- Side plate of a sprung rest that presses a sleeper down in its grip. Two of them straddle the gripping head.
- Datum: the rest's pivot, a 25 mm shaft; y outward, z up, with the rest level.
- It must stop at 8° below level against a fixed vertical face at y = -40, at z = -30, and at 4° above level against a fixed plate's underside at z = 62, y = 65 to 85.
- It carries an end plate whose inner face is at y = 131, and a 10 mm floor with its underside at z = -60, from y = 11 outward.
- Springs push outward near y = 58, z = 68, up to 450 N per cheek, on a lug welded to its outer face near y = 53, z = 26.
- Worst load: the tool is set down on its sleepers, 2 kN per cheek at the floor's outer end.
- 144 a year.

Both stops are cut into the outline, so no stop screws are needed. The lower inner corner is a heel that meets the vertical face when the rest hangs 8° down. On top, a horn 26 wide has its edge cut 4° off level, so it lies flat under the fixed plate at the upper stop.

Between them the plate is up to 94 deep. The pivot turns freely, so the horn is the fulcrum. With 2 kN acting 131 mm out and the horn bearing at least 65 mm out, the moment is at most 2 kN x 66 mm = 132 N·m. Even at 94 deep, 12 mm of S355 sees less than 8 MPa, so the plate has ample reserve for knocks.

The lower edge runs straight at the floor's underside and the outer end is square, which gives both welds a full edge. The pivot hole is 25.6, loose enough to turn in dirt. Laser cutting alone holds these shapes well enough.

The model, in CadQuery:

```python
"""Rest cheek, drawn level: X is the brief's y and Y its z, with the pivot at (165, 268).

The springs hold its heel on the fixed vertical face; a sleeper lifts it, at most until its horn meets the fixed plate's underside.
"""

import math
import cadquery as cq

REST_HANG = 8
REST_SWING = 12
T12 = 12
T25 = 25
PIN = 25
HEAD_SIDE_Z = 330
LUG_Y = 100
REST_Y = 165
REST_Z = 268
REST_END = 296
REST_LOW = 208
REST_HOLE = PIN + 0.6


def sin(degrees):
    return math.sin(math.radians(degrees))


def cos(degrees):
    return math.cos(math.radians(degrees))


def turned(point, degrees, about=(0, 0)):
    x, y = point[0] - about[0], point[1] - about[1]
    return about[0] + x * cos(degrees) - y * sin(degrees), about[1] + x * sin(degrees) + y * cos(degrees)


heel = turned((LUG_Y + T25, 238), REST_HANG, (REST_Y, REST_Z))
horn = [turned((y, HEAD_SIDE_Z), REST_HANG - REST_SWING, (REST_Y, REST_Z)) for y in (254, 228)]

result = (
    cq.Workplane("XY")
    .polyline([heel, (170, REST_LOW), (REST_END, REST_LOW), (REST_END, 262), *horn, (205, 302), (131, 302)])
    .close()
    .extrude(T12)
    .edges(cq.selectors.NearestToPointSelector((205, 302, T12 / 2)))
    .fillet(15)
    .edges(cq.selectors.NearestToPointSelector((131, 302, T12 / 2)))
    .fillet(30)
    .faces(">Z")
    .workplane(origin=(REST_Y, REST_Z, 0))
    .hole(REST_HOLE)
)
```
